We need 20,000 bars a year to hold down the plate that closes a hub opening in a meter box's roof. The bar sits inside, under the opening, and an M6 bolt through the plate's centre pulls it up. The electrician tightens a wing nut below it by hand.

Sizes are from the opening's centre and the roof's outer face.

- The roof is 1.5 mm sheet. The opening is 92 mm across, in a rim raised by 3 mm; round it the underside is hollow out to a radius of 52 mm, and flat beyond.
- The plate's underside is 4.5 mm above the roof. Its middle may be drawn down by 1 mm at most.
- The bolt's thread ends 14 mm below the roof's outer face.
- The bar must centre itself in the opening.
- A live bus runs across the box, 47 mm behind the centre, with its top edge 18.5 mm down. Keep 12.7 mm from it.
- Outdoor box, -30 to 60 °C.

The bar does three jobs: it spans the opening, finds its centre, and stops the plate from being dished. One folded channel can do all three.

It is 120 mm long and 20 mm wide. At each end about 9 mm of both legs bears on the flat underside beyond the 52 mm radius. Over the middle 89 mm the legs rise higher and pass up through the opening. Their corners lie 45.6 mm from the centre, which leaves 0.4 mm to the edge and so centres the bar. They end 4 mm above the roof, and the plate meets them after 0.5 mm.

Sideways the fit depends on the length of the raised middle. At 86 mm the bar could slip √(46² - 43²) - 10 = 6.3 mm before the corners meet the edge. At 89 mm it can slip √(46² - 44.5²) - 10 = 1.7 mm sideways, and 0.4 mm lengthwise.

The low legs are 6 mm high. That puts the web's underside 7.5 mm down and leaves 6.5 mm of thread for the wing nut. The bar has to lie across the box: front to back, its end would come within 18.5 - 7.5 = 11 mm of the bus. Legs low enough to clear the bus either way, at most 18.5 - 12.7 - 1.5 = 4.3 mm, would keep only 1.3 mm straight beyond the bend, where the rule is twice the sheet, 3 mm. Nothing on the bar holds it across the box, and it can turn in the round opening while the nut is loose. So the die stamps an arrow and "LEFT" into the web's underside at one end, where the electrician sees them. With that end to the left, the bar lies across the box.

It is stamped from 1.5 mm galvanised steel in a progressive die. The upright legs give the thin sheet its stiffness.

The part in build123d (millimetres):

```python
"""Clamp bar. Spans the hub opening from inside. Its humps centre it, and stop the plate as the nut draws that down.
Its length runs along y, and z = 0 is the web's underside, 7.5 mm below the roof's outer face."""

from build123d import *

T, R = 1.5, 1.5  # 16 gauge sheet and its inside bend radius
CAP_H = 4.5
CLAMP_L, CLAMP_W, CLAMP_H, HUMP_L, CLAMP_DRAW = 120, 20, 6, 89, 0.5
HUMP_H = CLAMP_H + T + CAP_H - CLAMP_DRAW
M6_HOLE = 6.6
MARK_AT, MARK_DEPTH = (3, 50), 0.2  # "LEFT", stamped clear of the wing nut, with an arrow to the bar's end
MARK = [(x, 0, 1, 6) for x in (0, 5, 10, 16.5)]  # each stroke's corner, width and height
MARK += [(x, y, 4, 1) for x, y in [(0, 0), (5, 0), (5, 2.5), (5, 5), (10, 2.5), (10, 5), (15, 5)]]


def mirrored(half):
    """A path that is symmetric about its first coordinate, from its right half."""
    return [(-u, v) for u, v in reversed(half)] + half


def channel(width, height, t=T):
    """Middle line of a channel of these outside sizes."""
    return mirrored([((width - t) / 2, t / 2), ((width - t) / 2, height)])


def bent(path, t, r, width):
    """A strip bent along its middle line in XZ, centred on y = 0."""
    with BuildPart() as strip:
        with BuildSketch(Plane.XZ):
            with BuildLine():
                FilletPolyline(*path, radius=r + t / 2)
            trace(line_width=t)
        extrude(amount=width / 2, both=True)
    return strip.part


with BuildPart() as bar:
    add(bent(channel(CLAMP_W, CLAMP_H), T, R, CLAMP_L))
    add(bent(channel(CLAMP_W, HUMP_H), T, R, HUMP_L))
    Hole(M6_HOLE / 2)
    with BuildSketch(Plane((*MARK_AT, 0), x_dir=(0, -1, 0), z_dir=(0, 0, -1))):  # reads from below
        Polygon((-6, 3), (-2, 0), (-2, 6), align=None)
        for x, y, width, height in MARK:
            with Locations((x, y)):
                Rectangle(width, height, align=Align.MIN)
    extrude(amount=-MARK_DEPTH, mode=Mode.SUBTRACT)

result = bar.part
```
